The nose of an FPV quadcopter needs a rigid side on the right, which holds the floor and top plates apart and carries one side of the flight camera.

Coordinates in mm: x outward from the centre line, y toward the tail from the frame's centre, z up from the ground.
- Floor plate's upper face at z = 5, top plate's underside at z = 39.
- M3 screws from above at (15.5, -89.4) and (13, -67), reaching in 4.5 mm; from below at (14.5, -92), 4.7 mm, and (13, -67), 6 mm.
- The camera is 20 mm wide. A soft mount, 1.5 mm thick at its flange, lies between it and this part and plugs into an opening about 28 mm long and 21 mm high.
- A side panel bears at x = 16.5 and takes an M2 screw at y = -69.5, z = 21.

It meets the ground first in a nose-down crash. Its look matters. 1,500 a year.

Small threads close to edges, a crash load and a visible face all point to metal. I mill the cheek from 6061-T6 and anodise it black; at 1,500 a year it needs no casting tool.

The inner face lies at x = 11.5, which leaves 1.5 mm beside the camera for the soft flange. Most of the cheek is 5 mm thick. It grows to 7.5 mm along the brow and the bottom rail, where the front screws enter, and the rear post runs in to x = 10 for its two M3 threads. That leaves at least 1.5 mm of metal beside each thread. Full thread runs 5 to 7 mm deep, past every screw's end; the front lower one opens into the window.

The five-sided window has corner radii of 2.5 to 3 mm that a cutter can follow. In front of it stands a bar about 7 mm wide, which takes the crash. The nose comes to a rounded point at about y = -112. Its front edge is bevelled 1.5 mm inside, and 3.5 mm outside where the cheek is 7.5 mm thick. The panel's M2 hole goes through the rear post.

The model, in OpenSCAD:

```openscad
// Right cheek, drawn at +x and mirrored to its place at -x: outward is -x in the result.

$fn = 96;
eps = 0.01;

SOLE = 5;
ARM_T = 6;
MIDDLE_T = 3;
BAY_H = 25;
Z_ARM = SOLE;
Z_MIDDLE = Z_ARM + ARM_T;
Z_DECK = Z_MIDDLE + MIDDLE_T;
Z_TOP = Z_DECK + BAY_H;
M3_CORE = 2.5;
TAP_ROOM = 1;  // tap drill, and how far it runs past a blind thread
CHEEK_TOP = [15.5, -89.4];
CHEEK_REAR = [13, -67];
CHEEK_CHIN = [14.5, -92];
CHEEK_POST_X = 10;
CHEEK_IN = 11.5;
CHEEK_FIELD = 16.5;
CHEEK_OUT = 19;
// Outlines are corners [y, z] or [y, z, radius]
CHEEK_EDGE = [[-100.5, Z_TOP], [-113.8, 18.5, 6], [-102, Z_ARM], [-63, Z_ARM, 1], [-63, Z_TOP, 1]];
CHEEK_WINDOW = [[-97.5, 31, 2.5], [-104.3, 19, 3], [-97.5, 10, 2.5], [-76, 10, 2.5], [-76, 31, 2.5]];
CHEEK_BROW = [[-116, 31], [-84, 31, 1], [-84, 43], [-116, 43]];
CHEEK_RAIL = [[-116, 10], [-85, 10, 1], [-75, 1], [-116, 1]];
CHEEK_POST_Y = -72.5;
CHEEK_BEVEL = 3.5;
CHEEK_INNER_BEVEL = 1.5;
CHEEK_TAP = 5.5;  // depth of the two upper M3 threads; the lower two are cut deeper, the front one into the window
PANEL_SCREW = [-69.5, 21];

function xy(p) = [p[0], p[1]];
function unit(v) = v / norm(v);

// Centre of the arc of radius r that rounds a corner with sides along u and v
function arc_centre(at, u, v, r) = at + (u + v) * r / abs(cross(u, v));

function arc(at, u, v, r, steps = 24) =
    let (c = arc_centre(at, u, v, r),
         middle = atan2(-u[1] - v[1], -u[0] - v[0]),
         half = (90 - acos(u * v) / 2) * sign(cross(v, u)))
    [for (i = [0 : steps]) let (a = middle + half * (2 * i / steps - 1)) c + r * [cos(a), sin(a)]];

// An outline through corners [u, v] or [u, v, radius]
module profile(corners) {
    n = len(corners);
    polygon([for (i = [0 : n - 1])
        let (at = xy(corners[i]),
             u = unit(xy(corners[(i + n - 1) % n]) - at),
             v = unit(xy(corners[(i + 1) % n]) - at))
        each len(corners[i]) > 2 ? arc(at, u, v, corners[i][2]) : [at]]);
}

// Stands a [y, z] outline up between two x
module along_x(from, to) {
    translate([from, 0, 0]) rotate([90, 0, 90]) linear_extrude(to - from) children();
}

// The rounded front with both its bevels, running on past the top, sole and rear
module front() {
    at = xy(CHEEK_EDGE[1]);
    r = CHEEK_EDGE[1][2];
    up = unit(xy(CHEEK_EDGE[0]) - at);
    down = unit(xy(CHEEK_EDGE[2]) - at);
    centre = arc_centre(at, up, down, r);
    rotate([90, 0, 90]) hull()
        for (p = [centre, centre + 120 * up, centre + 120 * down]) translate(p) {
            translate([0, 0, CHEEK_IN])
                cylinder(h = CHEEK_INNER_BEVEL, r1 = r - CHEEK_INNER_BEVEL, r2 = r);
            translate([0, 0, CHEEK_OUT - CHEEK_BEVEL])
                cylinder(h = CHEEK_BEVEL, r1 = r, r2 = r - CHEEK_BEVEL);
        }
}

module plate() {
    intersection() {
        front();
        along_x(CHEEK_IN - 1, CHEEK_OUT + 1)
            profile([[-120, Z_TOP], [-120, Z_ARM], CHEEK_EDGE[3], CHEEK_EDGE[4]]);
    }
}

// M3 thread with its tap drill, down from the origin
module thread(depth) {
    translate([0, 0, -depth]) cylinder(h = depth + eps, r = 1.5);  // M3
    translate([0, 0, -depth - TAP_ROOM]) cylinder(h = depth + TAP_ROOM + eps, r = M3_CORE / 2);
}

module from_above(place) {
    translate([place[0], place[1], Z_TOP]) children();
}

module from_below(place) {
    translate([place[0], place[1], Z_ARM]) rotate([180, 0, 0]) children();
}

module cheek() {
    difference() {
        union() {
            difference() {
                plate();
                along_x(CHEEK_FIELD, CHEEK_OUT + eps) difference() {
                    offset(delta = 1) polygon([for (c = CHEEK_EDGE) xy(c)]);
                    profile(CHEEK_BROW);
                    profile(CHEEK_RAIL);
                }
            }
            along_x(CHEEK_POST_X, CHEEK_IN + eps)
                profile([[CHEEK_POST_Y, Z_TOP], [CHEEK_POST_Y, Z_ARM], CHEEK_EDGE[3], CHEEK_EDGE[4]]);
        }
        along_x(0, CHEEK_OUT + eps) profile(CHEEK_WINDOW);
        along_x(CHEEK_POST_X - eps, CHEEK_FIELD + eps) translate(PANEL_SCREW) circle(1);  // M2
        from_above(CHEEK_TOP) thread(CHEEK_TAP);
        from_above(CHEEK_REAR) thread(CHEEK_TAP);
        from_below(CHEEK_CHIN) thread(CHEEK_TAP + 0.5);
        from_below(CHEEK_REAR) thread(CHEEK_TAP + 1.5);
    }
}

mirror([1, 0, 0]) cheek();
```
